Two coils of different phases share each slot of a 400 V motor stator. They need a barrier between them, and the wire must not be able to reach the slot's open mouth.

Measure from the slot's middle plane and the motor's axis. The coils' facing sides stand 1.5 mm either side of that plane, from 36.5 to 51 mm from the axis. Toward the bore, each coil lies 0.3 mm above the lip of the slot's film lining; the lips stand square to their teeth, so they tilt 15° to the slot. Each lip begins 1.5 mm from the slot's middle plane and is 3.1 mm wide, up to the lining's flank; the corner there has an inside radius of 0.25 mm. The steel stack is 56 mm long, and the coils stand out 7.2 mm at the bore side and 10 at the yoke.

The part goes in endways after winding, and impregnating resin then fixes it. The winding is class H. Quantity: 72,000 a year.

There is a 3 mm lane between the coils and only 0.3 mm under them, so this has to be film. I use 0.25 mm PET faced with aramid paper for the heat, cut on a steel-rule die and creased hot.

The section is a hat. Its two legs lie along the coils, 2.9 mm over their outer faces, which leaves 0.05 a side for pushing it in. Its crown closes the lane near the yoke. Two feet, about 3 mm long, slip between coil and lining lip and bar the wire's way to the mouth; they tilt 15° to follow the lips.

Creases have an inside radius of 0.25 mm, equal to the film's thickness.

The length is 72 mm, so 8 stand out at each end. That covers the coil heads fully at the bore and most of the way at the yoke.

CAD program (build123d, mm):

```python
"""Phase separator. Pushed into the lane between the two coils after winding, it parts them and bars the wire's way to the slot's mouth."""

import math
from build123d import *

SLOTS, TOOTH_W, SHOE_X, YOKE_X, SLOT_MOUTH = 12, 9, 35, 50, 3
PAPER_T = 0.25
PAPER_R = 0.25
PAPER_PLAY = 0.05
SEPARATOR_L = 72


def slope(length, angle):
    return length * math.tan(math.radians(angle))


TOOTH_PITCH = 360 / SLOTS
LIP_X, FLANK_Y = SHOE_X + PAPER_PLAY + PAPER_T, TOOTH_W / 2 + PAPER_PLAY + PAPER_T  # the slot liner's inner faces
COIL_TO = YOKE_X - PAPER_T - 3 * PAPER_PLAY


def slot_half_width(x, gap=0):
    """From a tooth's middle to gap short of the middle of the next slot, at x along the tooth."""
    return slope(x, TOOTH_PITCH / 2) - gap / math.cos(math.radians(TOOTH_PITCH / 2))


def across_slot(*corners):
    """Corners beside a tooth, then their mirror images beside the next one, with the slot's middle as the x axis."""
    half = [Vector(x, y).rotate(Axis.Z, -TOOTH_PITCH / 2) for x, y in corners]
    return [(p.X, p.Y) for p in half] + [(p.X, -p.Y) for p in reversed(half) if abs(p.Y) > 1e-6]


def separator_folds():
    """Corners of the separator's middle line: a foot on the liner's lip, a leg along the coil."""
    foot, top, lane = LIP_X + PAPER_T / 2, COIL_TO - PAPER_T, SLOT_MOUTH / 2 - PAPER_PLAY - PAPER_T / 2
    return across_slot((foot, FLANK_Y + PAPER_R), (foot, slot_half_width(foot, lane)), (top, slot_half_width(top, lane)))


corners = separator_folds()
length = SEPARATOR_L

with BuildPart() as strip:
    with BuildSketch():
        with BuildLine():
            FilletPolyline(*corners, radius=PAPER_R + PAPER_T / 2)
        trace(line_width=PAPER_T)
    extrude(amount=length / 2, both=True)

result = strip.part
```
